A robot's head is just a camera that nods. We need the part that holds the camera on the tilt servo, 100 a year.

Take the tilt axis as y and its middle as origin, x forward, z up, in mm. The servo has a horn on each side. Their faces are at y = ±20, each with four M2 threads on a 16 circle at 45 degrees. The servo's case stays still while the head tilts from -20 to 90 degrees, and its upper corners reach 17.5 from the axis.

The camera is 42 x 42 x 23 with corner radii of 8, and weighs 60 g. It should look along x, upright above the servo, with its back at x = 0. Its back has two M3 threads, 5 deep, 20 apart, level at mid-height. A cable plug enters its left side at mid-height, 14 in front of the back. Nothing may stand in front of the lens face.

The bracket is a fork below and a seat above. I mill it from a block of aluminium 6061-T6 and anodise it black.

The fork's arms are 3.45 thick and go over the horns, each held by four M2 x 6. The gap between them is 40.1, +0.05/0. The horns measure 40 across, so a gap of 40 would leave the fork no room to slide on. The screws draw the arms in by less than 0.1 each. The web between them starts at z = 20, which clears the servo's corners by 2.5 at any tilt, and is 4 thick.

The camera stands on the web against a back wall 6.5 thick. Two M3 x 10 come through from behind and go 3.5 into its threads, so they can't bottom at 5. Gussets of 2.3 on both sides stiffen the wall and keep the camera straight, with 0.2 of play a side. They taper from x = 15 at the web to 2 at the top. At the plug's height they end at about x = 5, well behind the plug at 14. The wall stops at z = 51, as the screws sit at 45.

The model, in CadQuery:

```python
"""Head bracket. A fork on the tilt servo's horns. The camera stands on its web between two gussets, and is screwed to its back wall."""

import math
import cadquery as cq

CLEARANCE = {2: 2.4, 3: 3.4}

SERVO_H = 34
HORN_T = 3
HORN_PLAY = 0.1  # over both horns together, +0.05/0, so that the fork slides on
HORN_PCD = 16
HEAD_GRIP = 3.5
CAMERA_W, CAMERA_T, CAMERA_R, CAMERA_PLAY = 42, 23, 8, 0.2  # the play is on each side
HEAD_HALF, HEAD_WEB_Z, HEAD_TOP, HEAD_LIP, HEAD_ROOT_R = 15, (20, 24), 51, 2, 5  # the camera's seat on the head bracket
HEAD_END_R = 12
CAMERA_GRIP = 6.5

half, (roof, web), back = SERVO_H / 2 + HORN_T, HEAD_WEB_Z, -CAMERA_GRIP
side, room = half + HEAD_GRIP, CAMERA_W + 2 * CAMERA_PLAY
camera_at = (0, 0, web + CAMERA_PLAY + CAMERA_W / 2)

# where the arm's straight edges touch its round end
angle = math.atan2(web, HEAD_HALF) - math.acos(HEAD_END_R / math.hypot(HEAD_HALF, web))
touch_x, touch_z = HEAD_END_R * math.cos(angle), HEAD_END_R * math.sin(angle)

bracket = (
    cq.Workplane("XZ")
    .moveTo(touch_x, touch_z)
    .lineTo(HEAD_HALF, web)
    .lineTo(HEAD_LIP, HEAD_TOP)
    .lineTo(back, HEAD_TOP)
    .lineTo(back, web)
    .lineTo(-HEAD_HALF, web)
    .lineTo(-touch_x, touch_z)
    .threePointArc((0, -HEAD_END_R), (touch_x, touch_z))
    .close()
    .extrude(side, both=True)
    .edges(cq.selectors.NearestToPointSelector((back, 0, web)))
    .fillet(HEAD_ROOT_R)
)

# the room for the servo between the arms
servo = cq.Workplane("XY", origin=(0, 0, -15)).rect(40, 2 * half + HORN_PLAY).extrude(roof + 15)

# the camera's seat
camera = (
    cq.Workplane("YZ", origin=camera_at)
    .rect(room, room)
    .extrude(CAMERA_T)
    .edges("|X")
    .fillet(CAMERA_R)
)

camera_holes = (
    cq.Workplane("YZ", origin=camera_at)
    .pushPoints([(-10, 0), (10, 0)])
    .circle(CLEARANCE[3] / 2)
    .extrude(-CAMERA_GRIP)
)
horn_holes = (
    cq.Workplane("XZ")
    .polarArray(HORN_PCD / 2, 45, 360, 4)
    .circle(CLEARANCE[2] / 2)
    .extrude(side, both=True)
)

result = bracket.cut(servo).cut(camera).cut(camera_holes).cut(horn_holes)
```
